Two 35 kg batteries ride side by side in a sealed bay, 700 mm wide, at the back of a tracked robot. This part makes the bay's floor, front and rear; welded frames close the ends and a welded roof the top. Datum: middle of the width, outer face of the front, underside of the floor.

- Rear outer face at 454 mm; roof's underside at 234 mm.
- Front: cable port of 70 mm, 65 mm up.
- Floor: battery slides held by M6 screws, 122 and 314 mm to each side, at 54 and 404 mm.
- Rear: lamps on M10 studs, 265 mm to each side, 134 mm up; pilot lamps M8 above them at 212 mm; charge socket M32 × 1.5 at 80 mm and vent M12 × 1.5 at 25 mm, both in the middle; camera M20 × 1.5, 120 mm to the right, 185 mm up.
- Two feet under the floor, at 30 and 428 mm.
- Hose spray to IP66. 40 a year.

A bay sprayed with hoses should have few seams, above all along the floor. One sheet of 5052 folded into a U gives front, floor and rear with no joint along the floor's front and rear edges. All the holes are cut by laser while it is flat, and two bends of 6 mm inside radius finish it. The walls stop at 234 mm, where the roof is welded on.

I choose 4 mm. It welds without much distortion, and it gives the threaded fittings a few turns each: more than three for the M8 pilot lamps and 2.7 for the M20 and M32 barrels. These holes are tapped directly and need no nuts; threadlocker seals their threads. The lamps' studs pass through 11 mm holes and take nuts inside, with a bonded seal between lamp and sheet.

The eight slide screws pass through 6.6 mm holes in the floor, each with a bonded seal under its head to keep the spray out. They lie near the feet and the bends, where the sheet is stiffest under 35 kg a side.

The model, in CadQuery:

```python
"""Bay trough, drawn where it sits in the robot: x to the left, y to the rear, z up. The brief's datum lies at x = 0, y = 250, z = 360."""

import cadquery as cq


def grid(xs, ys):
    return [(x, y) for y in ys for x in xs]


def both(spots):
    """The spots and their mirror images across x = 0."""
    return [*spots, *((-x, y, *rest) for x, y, *rest in spots if x)]


CLEAR = {3: 3.4, 4: 4.5, 5: 5.5, 6: 6.6, 8: 9, 10: 11, 12: 13.5, 16: 17.5, 20: 22}  # ISO 273 medium
GLAND_D = 20
PORT = (0, 425)
PORT_D = 70
TAIL_END = 704
TAIL_TOP = 335
TAIL_TOP_T = 5
BAY_FOOT = (30, 20)
BAY_X, BAY_Y, BAY_Z, BAY_T, ROOF_T = 350, (250, TAIL_END), (TAIL_TOP + TAIL_TOP_T + BAY_FOOT[1], 602), 4, 8
BATTERY_Y = 479
BATTERY_SIZE = (290, 330, 207)
SLIDE_X = 218
SLIDE_HOLES = grid((-96, 96), (9,))
SLIDE_Y = BATTERY_SIZE[1] / 2 + 1
SLIDE_SCREWS = both([(SLIDE_X + x, BATTERY_Y + e * (SLIDE_Y + y)) for x, y in SLIDE_HOLES for e in (1, -1)])
REAR_LAMP, REAR_PILOT, REAR_EYE, CHARGE_SOCKET, BAY_VENT = (265, 494), (265, 572), (-120, 545), (0, 440), (0, 385)
BEND_R = 6  # inner bend radius


def block(y0, y1, z0, z1, radius):
    """A block across the full width of the bay, its two lower long edges rounded."""
    return (
        cq.Workplane("XY", origin=(0, y0, z0))
        .box(2 * BAY_X, y1 - y0, z1 - z0, centered=(True, False, False))
        .edges("|X and <Z")
        .fillet(radius)
    )


(y0, y1), (z0, z1), t = BAY_Y, BAY_Z, BAY_T
top = z1 - ROOF_T

# folded sheet, open at the top and at both ends
trough = block(y0, y1, z0, top, BEND_R + t).cut(block(y0 + t, y1 - t, z0 + t, top, BEND_R))

# floor
trough = (
    trough.copyWorkplane(cq.Workplane("XY", origin=(0, 0, z0 + t)))
    .pushPoints(SLIDE_SCREWS).circle(CLEAR[6] / 2).cutBlind(-t)
)

# front wall
trough = (
    trough.copyWorkplane(cq.Workplane("XZ", origin=(0, y0, 0)))
    .pushPoints([PORT]).circle(PORT_D / 2).cutBlind(-t)
)

# rear wall
trough = (
    trough.copyWorkplane(cq.Workplane("XZ", origin=(0, y1 - t, 0)))
    .pushPoints(both([REAR_LAMP])).circle(CLEAR[10] / 2).cutBlind(-t)
    .pushPoints(both([REAR_PILOT])).circle(8 / 2).cutBlind(-t)
    .pushPoints([BAY_VENT]).circle(12 / 2).cutBlind(-t)
    .pushPoints([REAR_EYE]).circle(GLAND_D / 2).cutBlind(-t)
    .pushPoints([CHARGE_SOCKET]).circle(32 / 2).cutBlind(-t)
)

result = trough
```
